- Job: seat a surgical instrument under a force sensor, repeatably, and house the collet that grips it.
- Datum: the sensor's lower face, z = 0, up positive, on the spin axis.
- Sensor: internal thread M8 x 0.35 from z 1.1 up; another part comes down to z 2.8.
- Instrument: 1:10 taper, 5.0 mm across at z -2.7 and 5.53 at z 2.6. A keyway 1.7 wide, with its floor 2.05 from the axis, passes z -1.4. The tip is 51 mm below the taper's lower end.
- Collet: acetal, pushed in from below. Ring 7.04 across from z -5.4 to -2.7, with a 7.24 barb at its lower end. Fingers, 6.4 across, reach down to z -12.7 and open 0.43 each.
- Stay within 7 mm of the axis.
- Forces: 6 N push, 8 N to release.
- Ten a year.

The instrument's tip is ten times as far from the seat as the seat is long. An error of 0.01 mm over the 5.3 mm taper becomes 0.1 mm at the tip. So I turn the sleeve from 303 stainless and then grind the taper.

The top carries the M8 x 0.35 thread, with a shoulder 11.2 mm across that pulls up square on the sensor. It ends at z 2.6, 0.2 short of the part above.

Below the taper the bore opens to 7 mm, which presses lightly on the collet's ring. A groove 7.3 across catches the barb, so pushing an instrument in can't push the collet out. Further down the bore widens to 8 mm. That gives the fingers 0.8 mm of room, where they need 0.43.

An M1.6 thread through the wall at z -1.4 takes a set screw, whose point stands in the keyway and turns the instrument. It breaks the ground seat with only a 1.6 mm hole, where a separate key would need a slot.

The part in build123d (millimetres):

```python
"""Clamp sleeve. Z points up along the spin axis; the sensor's lower face, the brief's z = 0, lies at z = 39.7 here.

Most of the sizes and threads listed below, with their comments, belong to other parts of the product and don't shape this one."""

from math import cos, radians, sin, tan
from build123d import *

COARSE = {1.6: 0.35, 2: 0.4, 2.5: 0.45, 3: 0.5, 4: 0.7, 5: 0.8, 6: 1}
SIDES = (-1, 1)
X, Y, Z = Vector(1, 0, 0), Vector(0, 1, 0), Vector(0, 0, 1)


def thread(at, way, d, length, pitch=None, male=False, through=False):
    """A thread from its mouth along way."""
    ends = [[round(v, 3) for v in p] for p in (Vector(at), Vector(at) + way * length)]
    return {"male": male, "d": d, "pitch": pitch or COARSE[d], "from": ends[0], "to": ends[1], "through": through}


def polar(r, angle, centre=(0, 0)):
    return centre[0] + r * cos(radians(angle)), centre[1] + r * sin(radians(angle))


REACH, SPAN = 77, 107  # remote centre to the front pivot; front to rear pivot
RISE, CRANK, LINK_GAP = 78, 21, 34
CHEEK, PLAY, PILOT = 2.5, 0.5, 0.9
FLANGE = 0.6
LAYER = PLAY + CHEEK + FLANGE
PIVOT_WASHER = 0.4
PILOTS = {-1: PILOT, 1: PILOT + PIVOT_WASHER}  # by side: the deeper one seats its screw's head on the bearing, the other leaves the washer its room
PIVOT_SHANKS = (PILOTS[1] + LAYER, PILOTS[1] + 2 * LAYER)
PIVOT_THREAD = 3
MODULE = 0.3
BODY_R = 11.5
BODY_REAR_R = 17
PHI_REAR_X = 175
DOG_D = 8
SHAFT_R = 8.5
STOP_X = 163.5
STOP_SCREW = (4, 8)
DOG_SCREW_X = 103.5
DOG_CLAMP_X = 109.5
MOTOR_SCREW_X = 128
SEAT_X = 229
SEAT_ANGLE = 48
NECK_SCREW_X = 210
SEAT = Pos(SEAT_X, 0, 0) * Rot(0, -SEAT_ANGLE, 0)  # the face on which a manipulator sits on its arm
SEAT_ENDS = (-26, 10)
SEAT_BOLT = (4, -5.5)
TONGUE_HW = 5
NECK_BOTTOM = SEAT_ENDS[0] * sin(radians(SEAT_ANGLE))
PSI_HW = 8.5
FRONT_HW = 24
CARRIER_HW = 9.5
TAIL_IN = PSI_HW + LAYER + PLAY
LINK_L = REACH + SPAN
BOARD_HOLES = (48.3, 166)
BOARD_SEATS = (8.7, 6.7)
STRUT_L = 70
NUT_TEETH = 50
PINION_TEETH = 40
PSI_DROP = MODULE * (NUT_TEETH + PINION_TEETH) / 2
PSI_BLOCK = (-4.5, 8, 5.5)
PSI_PLATE = 4
CAP_ENDS = (8, 17)
CAP_SCREWS = [(s * 6.7, -7.8) for s in SIDES]
BRACKET_HOLES = (7.3, 11.3)
CARRIER_X = (18.8, 33.5)
CARRIER_TOP = 128
STEP_HW = 8.7
CHANNEL = (5.5, 32.3, 34.3, 122.4)  # half width, floor, from, to
CHANNEL_RIB = (30.3, 104.5, 110.3)
SHAFT_X, SHAFT_Y = 12.6, 4.2
THETA_SHAFT = (SHAFT_X, SHAFT_Y)
Z_TEETH = 28
Z_MOTOR = (SHAFT_X + MODULE * Z_TEETH, -SHAFT_Y)
RAIL_Y = 7.4
RAIL_SCREWS = (39.5, 70, 99.5)
DOWEL_SEAT = 1.5
FOOT_SCREW = (18.5, 32)
HOUSING_TOP = 144
HOUSING_ROOM = 139.5
THETA_SEAT = 143
HEAD_HALF = 10
HEAD_SCREWS, AIR_TOP, AIR_Z, COUPLING_SCREW_Z = ((29.3, -6), (22.3, 6.2)), (29, 2.5), 138, 136.8
HOLDER_SCREW = (21.2, 118)
HOLDER_HW, HOLDER_STUD, PLATE_SCREW = 9.3, (3.8, 123), (21.8, 130.2)  # the studs belong to the changer
BUMPER_SCREW_Z = 107.4
TRIP_SCREW = (21.1, 104)
HEAD_BOARD_AT = (29.8, 122.4)
HEAD_BOARD_HOLE = -8.5
RING_ENDS = (47.6, 52.6)
THETA_GEAR = (45.1, 46.7)
SENSOR_ENDS = (39.7, THETA_GEAR[0])
SPINDLE_TOP = 54.9
RING_PITCH = 0.35
TAPER_ENDS = (37, 42.3)
TAPER_R = 2.5
TAPER = 0.05
KEY_Z = 38.3
STEM_R = TAPER_R + TAPER * (TAPER_ENDS[1] - TAPER_ENDS[0])
SLEEVE_R, FINGER_ROOM, COLLET_GROOVE = 5.6, 4, (34.25, 35.35)  # outside; the radius into which the collet's fingers open; the groove for its barb
SLEEVE_PROFILE = [(FINGER_ROOM, 26.8), (5.2, 26.8), (SLEEVE_R, 27.2), (SLEEVE_R, SENSOR_ENDS[0]), (3.7, SENSOR_ENDS[0]), (3.7, 40.5), (4, 40.5), (4, 42.05), (3.75, TAPER_ENDS[1]), (STEM_R, TAPER_ENDS[1]), (TAPER_R, TAPER_ENDS[0]), (3.5, TAPER_ENDS[0]),
                  (3.5, COLLET_GROOVE[1]), (3.65, COLLET_GROOVE[1]), (3.65, COLLET_GROOVE[0]), (3.5, COLLET_GROOVE[0]), (3.5, 33.5), (FINGER_ROOM, 32.6)]
REST_Y = (-100, 78)
BACK_Y = 90
REST_SCREWS = [(x, 168) for x in (-70, 0, 70)]
LOCK_X = 81
LOCK_Z = 143.5
BAR_HW, BAR_Z, BAR_ENDS = 23, (83.3, 110.3), (-105.5, 102)
TENON_HW = 10
TENON_Z = sum(BAR_Z) / 2
TENON_BOLT_X = 6.5
TENON_BOLTS = [end - s * TENON_BOLT_X for s, end in zip(SIDES, BAR_ENDS)]
CHEEK_T = 6.35
CHEEK_SCREWS = (32, 75, 120)
ARM_AIR = (49, 86)
AIR_PORTS = [(s * 66, 112) for s in SIDES]
BACK_SCREWS = [(s * 72, z) for s in SIDES for z in (52, 80)]
COVER_SCREWS = [(s * 56, t * 27) for s in SIDES for t in SIDES]
RACK_W = 6
RACK_BOTTOM = 99.5
RACK_SCREWS = (-21, 21)
SPINDLE_BORE = 6.5
NUT_L = 12
X_KNOB = (36, 8)
Y_KNOB = (38, 17, 12.5)
Y_SCREW_ENDS = (-133.2, 84)
LEVER_R = 9.75
EAR_REACH = 13
EAR_ANGLES = (68, 170)
LEVER_SCREWS = [polar(EAR_REACH, angle) for angle in EAR_ANGLES]
ADAPTER_HL = 227
ADAPTER_W = 88.9
ADAPTER_H = 76.2
ADAPTER_Z = 17
ADAPTER_WALL = 4.76
END_T = 7
TABLE_PIN_X = 204
RAIL_Z = 46
RAIL_BOLTS = (-22, 22)
END_SCREW_X = 8
END_SCREWS = (-30, 30)
ADAPTER = Pos(0, BACK_Y + ADAPTER_W / 2, ADAPTER_Z + ADAPTER_H / 2)
COLUMN_Z = (122, 253)
TALL_LIFT = 50
COLUMN_ROOM = 150
FOOT_BOLT = (-116.8, 112.7)
HEAD_BOLTS = [(x, s * 23.8) for x in (-132.6, -110.4) for s in SIDES]
SHORT_Z = (56.4, 149.4)
WING_HW = 17
SHORT_RAILS = 17.5
SHORT_LIFT = 55
POST_X = (BAR_ENDS[1], 108)
ARM_NUT_Z = 67
ARM_GUIDE_H = 10
ARM_RAIL_X = POST_X[1] + ARM_GUIDE_H
ARM_RAIL_SCREWS = [SHORT_Z[0] + 12 + 20 * k for k in range(4)]
HORN_GAP = 25.6
HORN_BOLT = (107, 153)
COVER_HOLES = [(146.4, 108.5), (171.5, 111.5), (182.3, 135.5), (200.6, 135.5), (217.6, 135.5), (216.5, 107.6), (195, 90.6), (172.9, 73.2), (146.4, 63.8), (146.4, 86.3)]
WING_FLOOR = 13.5
SUPPLY_HOLES = (-20.5, 20.5)
SUPPLY = Pos(176.4, WING_FLOOR - 4, 94.9) * Rot(0, -37.5, 0) * Rot(90, 0, 0)
HEIGHT_SCREW_Z = 6
Y_KNOB_SCREW_Z = 5


def spot(frame, at):
    return (frame * Pos(Vector(at))).position


def pivot_taps(x, z, half_width, wall=None):
    return [thread((x, s * (half_width - PILOTS[s]), z), -s * Y, 2, wall - PILOTS[s] if wall else PIVOT_THREAD + 0.8, through=bool(wall)) for s in SIDES]


SEAT_BOLT_X, _, SEAT_BOLT_Z = spot(SEAT, (SEAT_BOLT[0], 0, SEAT_BOLT[1]))
THREADS = {
    "Adapter beam": [thread((x, -ADAPTER_W / 2, z - ADAPTER.position.Z), Y, 4, ADAPTER_WALL, through=True) for x, z in BACK_SCREWS],
    "Adapter end": [*[thread((END_T, y, RAIL_Z - ADAPTER.position.Z), -X, 6, 14) for y in RAIL_BOLTS],
                    thread((TABLE_PIN_X - ADAPTER_HL, 0, ADAPTER_WALL + 0.1 - ADAPTER_H / 2), Z, 6, 11, through=True),
                    *[thread((-END_SCREW_X, y, ADAPTER_WALL + 0.1 - ADAPTER_H / 2), Z, 4, 8) for y in END_SCREWS]],
    "Headrest": [*[thread((x, REST_Y[1], z), -Y, 4, 8.5) for x, z in REST_SCREWS], *[thread((s * (LOCK_X + x), REST_Y[0], LOCK_Z + z), Y, 2, 5) for s in SIDES for x, z in LEVER_SCREWS]],
    "Back plate": [thread((x, REST_Y[1], z), Y, 3, BACK_Y - REST_Y[1], through=True) for x, z in AIR_PORTS],
    "Side plate": [*[thread((0, REST_Y[1], z), -Y, 3, 9) for z in CHEEK_SCREWS], thread((CHEEK_T / 2, *ARM_AIR), -X, 3, CHEEK_T, through=True)],
    "Y stage": [thread((x, y, BAR_Z[0]), Z, 4, 9) for x, y in COVER_SCREWS],
    "X bar": [thread((x, RACK_W - BAR_HW, RACK_BOTTOM + 3), Y, 2, 5) for x in RACK_SCREWS],
    "Foot tongue": [thread((x, s * TENON_HW, z), -s * Y, d, 2 * TENON_HW, through=True) for s, d, (x, z) in ((-1, 6, FOOT_BOLT), (1, 5, (TENON_BOLTS[0], TENON_Z)))],
    "Arm post": [thread((TENON_BOLTS[1], TENON_HW, TENON_Z), -Y, 5, 2 * TENON_HW, through=True)],
    "Screw nut": [thread((0, 0, 0), Z, 6, NUT_L, through=True)],
    "Y screw": [thread((0, 0, Y_SCREW_ENDS[1]), -Z, 6, 34, male=True)],
    "Column screw": [thread((0, 0, COLUMN_ROOM + TALL_LIFT + 7), -Z, 6, TALL_LIFT + 32, male=True)],
    "Arm screw": [thread((0, 0, ARM_NUT_Z + NUT_L + SHORT_LIFT), -Z, 6, NUT_L + SHORT_LIFT + 1, male=True)],
    "Y knob": [thread((0, Y_KNOB[0] / 2, Y_KNOB_SCREW_Z), -Y, 3, (Y_KNOB[0] - SPINDLE_BORE) / 2 + 0.5, through=True)],
    "X knob": [thread((0, X_KNOB[0] / 2, X_KNOB[1] / 2), -Y, 3, X_KNOB[0] / 2 - 5.5, through=True)],
    "Height knob": [thread((0, 11, HEIGHT_SCREW_Z), -Y, 3, 8.3, through=True)],
    "Lever": [thread((0, -3.5, LEVER_R), -Z, 4, 6.4, through=True)],
    "Column": [thread((x, y, COLUMN_Z[1]), -Z, 3, 7) for x, y in HEAD_BOLTS],
    "Short arm": [*[thread((x, -WING_HW, z), Y, 1.6, 3.6) for x, z in COVER_HOLES], *[thread((HORN_BOLT[0], s * (HORN_GAP - 0.05), HORN_BOLT[1]), -s * Y, 3, 7.5) for s in SIDES],
                  *[thread(spot(SUPPLY, (x, 0, -4)), Y, 2, WING_HW - WING_FLOOR, through=True) for x in SUPPLY_HOLES],
                  *[thread((ARM_RAIL_X, s * SHORT_RAILS, z), X, 3, 6) for s in SIDES for z in ARM_RAIL_SCREWS]],
    "Neck": [thread((SEAT_BOLT_X, -TONGUE_HW, SEAT_BOLT_Z), Y, 5, 2 * TONGUE_HW, through=True), thread((NECK_SCREW_X, 0, NECK_BOTTOM), Z, 3, -NECK_BOTTOM - 5.7, through=True)],
    "Neck cone": [thread((PHI_REAR_X + 5, 0, 0), X, 14, 13, 1)],
    "Drive dog": [thread((DOG_CLAMP_X, 0, DOG_D / 2), -Z, 1.6, 2.8, through=True)],
    "Phi shaft": [thread((191, 0, 0), -X, 14, 9.2, 1, male=True), thread((MOTOR_SCREW_X, 0, SHAFT_R), -Z, 2, 2.1, through=True)],
    "Phi body": [*pivot_taps(REACH, 0, BODY_R), *pivot_taps(LINK_L, 0, BODY_REAR_R, 5.1), thread((DOG_SCREW_X, 0, -BODY_R), Z, 3, 7.8, through=True),
                 thread((STOP_X, 0, -14.5), Z, STOP_SCREW[0], 4.3, through=True)],
    "Front upright": [*pivot_taps(CRANK, RISE, FRONT_HW), *pivot_taps(CRANK, RISE - LINK_GAP, FRONT_HW)],
    "Upper link": [*[thread((x, 0, z), -Z, 2, z - 2.5, through=True) for x, z in zip(BOARD_HOLES, BOARD_SEATS)],
                   *[thread((LINK_L + x, s * (TAIL_IN + CHEEK), 0), -s * Y, 1.6, CHEEK, through=True) for x in BRACKET_HOLES for s in SIDES]],
    "Strut": [thread((STRUT_L, 0, 0), -X, 3, 8)],
    "Psi housing": [*pivot_taps(0, 0, PSI_HW, 4.8), thread((PSI_PLATE, 0, -PSI_DROP), X, 7, PSI_BLOCK[1] - PSI_PLATE, 0.5, through=True)],
    "Gear cap": [thread((CAP_ENDS[0], y, z), X, 1.6, 4.6) for y, z in CAP_SCREWS],
    "Carrier": [*pivot_taps(CRANK, RISE, CARRIER_HW, 4.3), *pivot_taps(CRANK, RISE - LINK_GAP, CARRIER_HW, 4.3), *[thread((CARRIER_X[0], s * RAIL_Y, z), X, 1.6, 3.5) for s in SIDES for z in RAIL_SCREWS],
                *[thread((x, y, CARRIER_TOP - DOWEL_SEAT), -Z, 2, 4.6) for x, y in HEAD_SCREWS], *[thread((x, s * CARRIER_HW, z), -s * Y, 1.6, CARRIER_HW - CHANNEL[0], through=True) for s in SIDES for x, z in (HOLDER_SCREW, TRIP_SCREW)],
                *[thread((HEAD_BOARD_AT[0], s * STEP_HW, HEAD_BOARD_AT[1] + HEAD_BOARD_HOLE), -s * Y, 1.6, STEP_HW - CHANNEL[0] + 0.2, through=True) for s in SIDES],
                thread((CARRIER_X[1], 0, BUMPER_SCREW_Z), -X, 1.6, CARRIER_X[1] - CHANNEL_RIB[0], through=True), thread((FOOT_SCREW[0], CARRIER_HW, FOOT_SCREW[1]), -Y, 1.6, 3.3)],
    "Bearing plate": [thread((PLATE_SCREW[0], s * HEAD_HALF, PLATE_SCREW[1]), -s * Y, 1.6, depth, through=True) for s, depth in ((-1, 1.5), (1, 3.1))],
    "Instrument holder": [thread((HOLDER_STUD[0], s * HOLDER_HW, HOLDER_STUD[1]), -s * Y, 1.6, 4, through=True) for s in SIDES],
    "Gear housing": [thread((*Z_MOTOR, HOUSING_TOP), -Z, 7, HOUSING_TOP - HOUSING_ROOM, 0.5, through=True), thread((*THETA_SHAFT, THETA_SEAT), -Z, 5, THETA_SEAT - HOUSING_ROOM, 0.5, through=True),
                     thread((*AIR_TOP, HOUSING_TOP), -Z, 3, 3.4), thread((32.5, AIR_TOP[1], AIR_Z), -X, 3, 3.2), *[thread((SHAFT_X, s * HEAD_HALF, COUPLING_SCREW_Z), -s * Y, 2, d, through=True) for s, d in ((1, 2.4), (-1, 2.6))]],
    "Shaft coupling": [thread((0, 2.75, COUPLING_SCREW_Z), -Y, 1.6, 5.5, through=True)],
    "Theta spindle": [thread((0, 0, 42.5), Z, 8, 1.8, RING_PITCH, male=True), thread((0, 0, SPINDLE_TOP), -Z, 8, 1.9, RING_PITCH, male=True)],
    "Spindle nut": [thread((0, 0, RING_ENDS[1] + FLANGE), Z, 8, SPINDLE_TOP - RING_ENDS[1] - FLANGE, RING_PITCH, through=True)],
    "Clamp sleeve": [thread((0, 0, TAPER_ENDS[1]), -Z, 8, 1.8, RING_PITCH, male=True), thread((SLEEVE_R, 0, KEY_Z), -X, 1.6, 3.2, through=True)],
    **{name: [thread((0, 0, -shank - PIVOT_THREAD), Z, 2, PIVOT_THREAD - 0.8, male=True)] for name, shank in zip(("Pivot screw", "Long pivot screw"), PIVOT_SHANKS)},
}
CUT = Mode.SUBTRACT


def outline(plane, corners):
    """A sketch through corners (u, v), or (u, v, radius) where the corner is rounded."""
    runs = []
    for before, corner, after in zip(corners[-1:] + corners[:-1], corners, corners[1:] + corners[:1]):
        p = Vector(*corner[:2])
        a, b = (Vector(*before[:2]) - p).normalized(), (Vector(*after[:2]) - p).normalized()
        half, r = radians(a.get_angle(b)) / 2, corner[2] if len(corner) > 2 else 0
        runs.append([p + a * (r / tan(half)), p + (a + b).normalized() * (r / sin(half) - r), p + b * (r / tan(half))] if r else [p])
    with BuildSketch(plane) as sketch:
        with BuildLine():
            for run, following in zip(runs, runs[1:] + runs[:1]):
                if len(run) == 3:
                    ThreePointArc(*run)
                if (run[-1] - following[0]).length > 1e-6:
                    Line(run[-1], following[0])
        make_face()
    return sketch.sketch


def boss(at, way, d, length, mode=Mode.ADD):
    with Locations(Plane(Vector(at), z_dir=way)):
        Cylinder(d / 2, length, align=(Align.CENTER, Align.CENTER, Align.MIN), mode=mode)


def hole(at, way, d, depth):
    boss(at, way, d, depth, CUT)


def tapped(threads):
    """Tapped holes at their major diameter; the tap drill goes two pitches deeper in a blind one."""
    for t in THREADS[threads] if isinstance(threads, str) else threads:
        if not t["male"]:
            run = Vector(t["to"]) - Vector(t["from"])
            hole(Vector(t["from"]) - run.normalized() * 0.3 * t["through"], run, t["d"], run.length + 0.3 * t["through"])
            if not t["through"]:
                hole(t["from"], run, t["d"] - t["pitch"], run.length + 2 * t["pitch"])


def turned(profile, axis=Axis.Z, mode=Mode.ADD):
    """Revolves (radius, length) corners."""
    revolve(outline(Plane.XZ if axis == Axis.Z else Plane((0, 0, 0), x_dir=Z, z_dir=Y), profile), axis, mode=mode)


with BuildPart() as p:
    turned(SLEEVE_PROFILE)
    tapped("Clamp sleeve")

result = p.part
```
